Between a robot's last drive and the aluminium barrel that carries the tool, this hub passes 57 N m of turning torque and up to 110 N m of tilt; 200 are needed a year. From the drive's output face, the turning ring offers a 16 mm bore, six M4 threads and a 3 mm dowel on a 36 mm circle, while the fixed ring round it is 70 mm across and stands 1.5 mm back; the barrel is a cup of 86 mm bore, held by six M3 screws on a 78 mm circle and clocked by a 6 mm pin on a 50 mm circle. Two sockets in the barrel's wall, 60° apart and 10 mm thick, reach in to 36.5 mm from the axis and must pass the hub as the barrel slides on, and their wires come out of the drive's centre.

The hub has to be thin to keep the tool close to the wrist, so it is a steel dish with a 4.5 mm floor. About 2.3 mm remain under the countersunk M4 heads. By friction alone, each M4 needs 57 / (6 x 0.15 x 0.018) = 3.5 kN.

The rim reaches 7 mm back round the fixed bearing ring, with 0.75 mm of air. That gives the M3 screws thread depth without adding length, and its 85.92 mm outside centres the barrel. On their larger circle the M3 screws need only 1.6 kN each.

Two notches, 11 mm wide and open to 35 mm from the axis, let the sockets pass. Grooves 2 mm deep lead their wires out from the 12 mm centre bore. One groove runs under one of the barrel's M6 tool threads, but is only 3.5 mm wide, so the screw's end can't reach the wires. All seven threads go right through the barrel's 10.5 mm end. Tool screws must therefore reach no more than 10 mm into the barrel: a longer one strikes the hub before it clamps the tool, and pushes the barrel off against its M3 screws. The dish is turned from bar; the room between rim and spigot, the notches, grooves and holes are milled.

CAD program (CadQuery, mm):

```python
"""Tool hub. Joins the barrel to the last drive."""

import cadquery as cq

FLANGE_CIRCLE = 50
BARREL_D = 90
BARREL_WALL = 2
BARREL_SCREWS = (3, 6, 78)
TOOL_HUB_T = 4.5
TOOL_HUB_RIM = 7
SOCKETS = (270, 330)
TUBE_BORE = 12
NOSE = 3
FIT = 0.03
OD, PILOT, LINK, PIN, DOWEL = 70, 16, (4, 6, 36), 36, 3
WIDE_FIT = 0.08
LINK_CLEARANCE = 4.5
SUNK_HEAD = 2.24  # ISO 10642, times the thread
TAP_DRILL, THREAD_DEPTH, DRILL_DEPTH = 2.5, 7.5, 8.5
LEAD_SLOT, LEAD_SLOT_DEEP, NOTCH = 3.5, 2, (35, 11, 2.5)  # for the tool's wires; floor, width and corners of the notches that the sockets pass


def tool_hub_profile():
    """The half section of the hub, as points (r, z)."""
    bore = TUBE_BORE / 2
    spigot = (PILOT - FIT) / 2  # centres the hub in the output bearing
    inner = (OD + 1.5) / 2
    outer = (BARREL_D - 2 * BARREL_WALL - WIDE_FIT) / 2
    return [
        (bore, -NOSE + 0.3), (bore + 0.3, -NOSE),
        (spigot - 0.4, -NOSE), (spigot, -NOSE + 0.4),
        (spigot, 0), (inner, 0),
        (inner, -TOOL_HUB_RIM + 0.3), (inner + 0.3, -TOOL_HUB_RIM),
        (outer - 0.3, -TOOL_HUB_RIM), (outer, -TOOL_HUB_RIM + 0.3),
        (outer, TOOL_HUB_T - 0.8), (outer - 0.8, TOOL_HUB_T),
        (bore + 0.5, TOOL_HUB_T), (bore, TOOL_HUB_T - 0.5),
    ]


hub = cq.Workplane("XZ").polyline(tool_hub_profile()).close().revolve(360, (0, 0, 0), (0, 1, 0))
top = cq.Workplane("XY", origin=(0, 0, TOOL_HUB_T))

# countersunk screws and dowel of the drive's output
m, count, circle = LINK
hub = hub.copyWorkplane(top).polarArray(circle / 2, 0, 360, count).cskHole(LINK_CLEARANCE, SUNK_HEAD * m, 90)
hub = hub.copyWorkplane(top).polarArray(PIN / 2, 180 + 180 / count, 360, 1).hole(DOWEL + FIT)

# a roller in this hole clocks the barrel on the hub
hub = hub.copyWorkplane(top).pushPoints([(0, FLANGE_CIRCLE / 2)]).hole(6 + FIT)

# threaded holes for the barrel, with the drill's point
m, count, circle = BARREL_SCREWS
core = TAP_DRILL / 2
tap = (
    cq.Workplane("XZ")
    .polyline([
        (0, 0), (m / 2, 0), (m / 2, -THREAD_DEPTH), (core, -THREAD_DEPTH),
        (core, -DRILL_DEPTH), (0, -DRILL_DEPTH - 0.6 * core),
    ])
    .close()
    .revolve(360, (0, 0, 0), (0, 1, 0))
    .val()
)
hub = hub.cut(top.polarArray(circle / 2, 0, 360, count).eachpoint(lambda loc: tap.moved(loc), True))

# wire slots and socket notches
floor, wide, r = NOTCH
slot = cq.Workplane("XY", origin=(0, 0, TOOL_HUB_T - LEAD_SLOT_DEEP)).box(
    floor, LEAD_SLOT, LEAD_SLOT_DEEP, centered=(False, True, False)
)
notch = (
    cq.Workplane("XY", origin=(floor, 0, -TOOL_HUB_RIM))
    .box(BARREL_D / 2 + 4 - floor, wide, TOOL_HUB_RIM + TOOL_HUB_T, centered=(False, True, False))
    .edges("|Z")
    .fillet(r)
)
for a in SOCKETS:
    hub = hub.cut(slot.rotate((0, 0, 0), (0, 0, 1), a)).cut(notch.rotate((0, 0, 0), (0, 0, 1), a))

result = hub
```
